This is the pressure shell of a DN80 butterfly valve for water at 16 bar and 110 C, tested at 24 bar. Heights are from the disc's centre; the pipe runs along x.

- Pipe flanges: faces 46 mm apart, 8 x M16 on 160 mm straddling the centre lines, bolted from each side separately.
- Rubber seat: 94.2 mm across its back between lips at x = ±18; lips 103 mm across, out to the faces.
- Stem bushes, outside x length, lower ends at: 21.06 x 20 at 124.5; 19 x 15 at 49; 16 x 12 at -60. The stem ends at -62. The lower two bushes take 3.8 kN each along the pipe.
- A 28 mm washer and a DIN 472 circlip, underside at 148.5, hold the stem against 360 N upward.
- Actuator: ISO 5211 F05 face at 155, M6 bolts from below.
- Below 130, only a slim neck outside the flanges.
- 4,000 a year.

Tapped lugs carry bolt tension and the shell holds pressure, so I use ductile iron. Sand casting suits the ring, lugs and neck in one piece, parted on the middle plane with 1 degree of draft.

Lugs of 15 mm radius leave nearly 7 mm of iron round each M16 thread. A 94 mm rib and two 103 mm recesses hold the seat.

The stem bore narrows from 21 to 19 to 16 mm on its way down. Each bush is therefore pressed from above onto its own shoulder. The bore ends blind, with about 17 mm of iron below the drill's point, so the bottom needs no plug or seal.

The neck is 30 mm round with a 20 mm wide rib along the pipe, the way the disc's load acts. The top flange is 65 x 14 mm. For 4 mm below it, the neck is cut back to 35 mm round to make room for washers and a socket. Machined edges that meet a hand or the seat are broken by 0.4 mm.

The model, in build123d:

```python
"""Body."""

from math import cos, dist, hypot, pi, radians, sin, tan
from build123d import *

DRAFT, DRILL_POINT, REAM = 1, tan(radians(31)), 0.5
CLEAR = {3: 3.4, 5: 5.5, 6: 6.6}
ON, UNDER = (Align.CENTER, Align.CENTER, Align.MIN), (Align.CENTER, Align.CENTER, Align.MAX)
LUG_CIRCLE, LUGS, LUG_THREAD = 160, 8, 16  # EN 1092 PN16 DN80
LUG_R, LUG_X, LUG_FLARE, WEB_Z = 15, 20, 6, -84
RING_R, FACE_R, FACE_X = 64, 59.5, 23  # EN 558 series 20: 46 face to face
NECK_D, NECK_RIB = 30, 20
FLANGE_D, FLANGE_T, FLANGE_Z, FLANGE_CLEAR_R = 65, 14, 155, 17.5
BACK_FACE = 4  # room under the flange for washers and socket
EDGE_BREAK = 0.4  # on the body's machined edges that a hand or the seat meets
NECK_ENDS = [(FACE_R - 4, 19), (FLANGE_Z - 5, 16.7)]  # height, and half the rib's length
F05 = 50
RECESS_D = 35
RECESS_H = 3
LIP_D = 103
RIB_D = 94
RIB_X = 18
STEM_D = 17
STEM_END_D = 14
PLAY = 0.1
STEM_FOOT = -62
CLIP_T = 1.3
RETAINER_D, RETAINER_T, RETAINER_Z = 28, 2.5, FLANGE_Z - 10.5  # washer, and the floor of its pocket
LOCK_D = 29.4
LOCK_GROOVE = 1.3
LOCK_Z = RETAINER_Z + CLIP_T + RETAINER_T + 0.2
BUSH_D = 21
BUSH_L = 20
STEM_BUSH, STEM_BUSH_Z, FOOT_BUSH, FOOT_BUSH_Z = (STEM_D, 19, 15), 49, (STEM_END_D, 16, 12), -60  # ISO 3547: bore, outside, length
BUSH_SEATS = [(BUSH_D, RETAINER_Z - BUSH_L), (STEM_BUSH[1], STEM_BUSH_Z), (FOOT_BUSH[1], FOOT_BUSH_Z)]  # diameter, floor
BORE_RELIEFS = [(STEM_BUSH[1] + 0.5, STEM_BUSH_Z + STEM_BUSH[2]), (STEM_D + 0.5, -RIB_D / 2), (STEM_END_D + 0.5, STEM_FOOT - 1)]


def turned(points, axis=Axis.Z):
    """A solid of revolution from (radius, place along the axis) corners."""
    with BuildPart() as part:
        with BuildSketch(Plane.XZ if axis == Axis.Z else Plane((0, 0, 0), (0, 1, 0), (0, 0, -1))):
            outline(points)
        revolve(axis=axis)
    return part.part


def outline(corners):
    """A face in the open sketch from corners (u, v) or (u, v, radius)."""
    area = sum(a[0] * b[1] - a[1] * b[0] for a, b in zip(corners, [*corners[1:], corners[0]]))
    face = Face(Wire.make_polygon([c[:2] for c in corners][::1 if area > 0 else -1]))
    for u, v, radius in (c for c in corners if len(c) == 3):
        face = face.fillet_2d(radius, [face.vertices().sort_by_distance((u, v, 0))[0]])
    return add(face)


def ring(inside, outside, length):
    return turned([(inside / 2, 0), (outside / 2, 0), (outside / 2, length), (inside / 2, length)])


def drilled(d, depth):
    """Holes that end in the drill's point, at the open locations."""
    add(turned([(0, 1), (d / 2, 1), (d / 2, -depth), (0, -depth - d / 2 * DRILL_POINT)]), mode=Mode.SUBTRACT)


def body_form(face_x):
    """Ring, lugs and neck as cast, parted on x = 0."""
    lug, flare = LUG_CIRCLE / 2, radians(LUG_FLARE)
    flank = (lug + LUG_R * sin(flare), LUG_R * cos(flare))
    root = (flank[0] - 30, flank[1] + 30 * tan(flare))
    with BuildPart() as form:
        with BuildSketch(Plane.YZ) as plan:
            Circle(RING_R)
            with PolarLocations(lug, LUGS, 180 / LUGS):
                Circle(LUG_R)
            with PolarLocations(0, LUGS, 180 / LUGS):
                Polygon((root[0], -root[1]), (flank[0], -flank[1]), flank, root, align=None)
            Rectangle(2 * lug * sin(pi / LUGS), -WEB_Z, align=(Align.CENTER, Align.MAX))
            fillet([v for v in plan.vertices() if abs(Vector(v).length - RING_R) < 0.01], 4)
            fillet([v for v in plan.vertices() if abs(v.Y - WEB_Z) < 0.01], 20)
        extrude(amount=LUG_X, taper=DRAFT)
        fillet(form.faces().sort_by(Axis.X)[-1].edges(), 2)
        with BuildSketch(Plane.YZ), Locations((0, RING_R + 2)):  # saddle between neck and lugs
            Rectangle(NECK_D + 10, 20)
        extrude(amount=LUG_X - 2.5, taper=2 * DRAFT)
        raised = [(0, face_x), (FACE_R + (FACE_X - face_x) / 4, face_x), (FACE_R + (FACE_X - LUG_X) / 4, LUG_X, 1.2), (FACE_R + 2, LUG_X), (FACE_R + 2, 0), (0, 0)]
        add(turned(raised, Axis.X))
        mirror(about=Plane.YZ)
        for z, x in NECK_ENDS:
            with BuildSketch(Plane.XY.offset(z)) as neck:
                side = NECK_RIB / 2
                outline([(x, side - 0.2, 2), (0, side + 0.3), (-x, side - 0.2, 2), (-x, 0.2 - side, 2), (0, -side - 0.3), (x, 0.2 - side, 2)])
                Circle(NECK_D / 2)
                fillet([v for v in neck.vertices() if abs(Vector(v).length - NECK_D / 2) < 0.01], 3)
        loft(ruled=True)
    return form.part


with BuildPart() as body:
    add(body_form(FACE_X))
    with Locations((0, 0, FLANGE_Z)):
        Cylinder(FLANGE_D / 2, FLANGE_T, align=UNDER)
        Cylinder(FLANGE_CLEAR_R, FLANGE_T + 2.2, align=UNDER)
    with Locations((0, 0, FLANGE_Z - FLANGE_T - BACK_FACE)):
        add(ring(2 * FLANGE_CLEAR_R, FLANGE_D, BACK_FACE), mode=Mode.SUBTRACT)
    # Rib and recesses for the seat
    add(turned([(0, -FACE_X), (LIP_D / 2, -FACE_X), (LIP_D / 2, -RIB_X), (RIB_D / 2, -RIB_X), (RIB_D / 2, RIB_X),
                (LIP_D / 2, RIB_X), (LIP_D / 2, FACE_X), (0, FACE_X)], Axis.X), mode=Mode.SUBTRACT)
    with Locations(Plane.YZ), PolarLocations(LUG_CIRCLE / 2, LUGS, 180 / LUGS):
        Hole(LUG_THREAD / 2)
    with Locations((0, 0, FLANGE_Z)):
        CounterBoreHole((RETAINER_D + PLAY) / 2, RECESS_D / 2, RECESS_H, FLANGE_Z - RETAINER_Z)
        for d, floor in BUSH_SEATS:
            drilled(d - REAM, FLANGE_Z - floor)
            Hole(d / 2, FLANGE_Z - floor)
        for d, floor in BORE_RELIEFS:
            drilled(d, FLANGE_Z - floor)
        with PolarLocations(F05 / 2, 4, 45):
            Hole(CLEAR[6] / 2, FLANGE_T)
    with Locations((0, 0, LOCK_Z)):
        Cylinder(LOCK_D / 2, LOCK_GROOVE, align=ON, mode=Mode.SUBTRACT)
    rims = [(FACE_R, FACE_X), (LIP_D / 2, FACE_X), (RIB_D / 2, RIB_X), (LUG_THREAD / 2, hypot(LUG_CIRCLE / 2, LUG_X)),
            (FLANGE_D / 2, FLANGE_Z), (FLANGE_D / 2, FLANGE_Z - FLANGE_T), (RECESS_D / 2, FLANGE_Z)]  # radius, and how far from the middle
    chamfer([edge for edge in body.edges().filter_by(GeomType.CIRCLE)
             if any(dist(rim, (edge.radius, edge.arc_center.length)) < 0.01 for rim in rims)], EDGE_BREAK)

result = body.part
```
